Design the barrel of a single-acting lift ram for a forklift mast.

Stacked inside, from the lower end: a base plug 10 long and 44.8 in diameter, a 36 mm rod guide whose band runs on a 45 mm bore, a stop tube of 184, a stroke of 1,350, and a gland that enters by 40. The gland has a thread of M48 × 1.5, ending 17.5 below its head. Beneath that is a 45.24 nose, with an O-ring 32 to 35 below the head; uncompressed the ring measures 46.

Oil pressure reaches 12.2 MPa. At the top of the stroke the guide pushes the stop tube against the gland. The nearest neighbour is a plate 29 from the ram's axis. The base below the plug is 55 in diameter and is welded to the barrel's lower end. A 10 mm lug is welded round the outside, its top 90 below the upper end. Two rams per truck, 300 barrels a year.

The lengths add up to 10 + 36 + 184 + 1,350 + 40 = 1,620 mm. Boring and honing that ourselves would be slow, so I saw it from honed S355 cylinder tube, 55 × 45, which arrives with its running surface finished.

The 5 mm wall bears 12.2 × 22.5 / 5 = 55 MPa, and the outside clears the neighbouring plate by 1.5.

The upper end is machined after welding and in line with the bore. The M48 × 1.5 thread is 20 deep. At the end stop the gland sees at most the full bore's force, 19.4 kN. The 566 mm² outside the thread carries that at 34 MPa.

Below the thread its core, 46.5, lets the 46 mm O-ring pass without being cut. A cone then leads it into a 45.3 seat, and a second cone leads down to the honed bore.

The lower end meets a base of its own diameter, so a plain square cut would leave the weld neither corner nor groove. I therefore give it an outside bevel of 4 × 45°, and the remaining 1 mm of wall stands on the base. The weld has 641 mm² and carries the 19.4 kN at 30 MPa. It is ground flush, because a raised bead could use up the 1.5 beside the plate.

CAD program (CadQuery, mm):

```python
"""Ram barrel."""

import cadquery as cq

PITCH = {3: 0.5, 4: 0.7, 5: 0.8, 6: 1, 8: 1.25, 10: 1.5, 12: 1.75, 14: 1.5, 16: 2, 18: 1.5, 20: 1.5, 22: 1.5, 35: 1.5, 48: 1.5}
BARREL_D = 55
BORE = 45
GLAND_THREAD = 48
GLAND_IN = 40
MOUTH, GLAND_SEAT = (20, 24.5), 45.3  # a barrel's end: depths of its thread and of the core bore; the ground seat under them
MAIN_BARREL_L = 1620
WELD_BEVEL = 4  # at 45 degrees round the lower end: the groove for the base's weld, which is ground flush


def tap_drill(d):
    return {8: 6.8, 12: 10.2}.get(d, round(d - PITCH[d], 1))


def tube(d, inside, length):
    return cq.Workplane("XY").circle(d / 2).circle(inside / 2).extrude(length)


def seat_profile(length):
    """From the honed bore up to the thread's core: cones lead the O-ring into the gland's seat, and the guide's band on into the bore."""
    r, core = GLAND_SEAT / 2, length - MOUTH[1]
    return [(BORE / 2, length - GLAND_IN - 2), (r, length - GLAND_IN - 1), (r, core - 1.2), (tap_drill(GLAND_THREAD) / 2, core)]


length = MAIN_BARREL_L

thread, (*cones, core) = GLAND_THREAD / 2, seat_profile(length)
mouth = (
    cq.Workplane("XZ")
    .polyline([(0, cones[0][1]), *cones, core, (core[0], length - MOUTH[0]), (thread, length - MOUTH[0]), (thread, length), (0, length)])
    .close()
    .revolve(360, (0, 0), (0, 1))
)

result = (
    tube(BARREL_D, BORE, length)
    .faces("<Z")
    .edges(cq.selectors.RadiusNthSelector(-1))
    .chamfer(WELD_BEVEL)
    .cut(mouth)
)
```
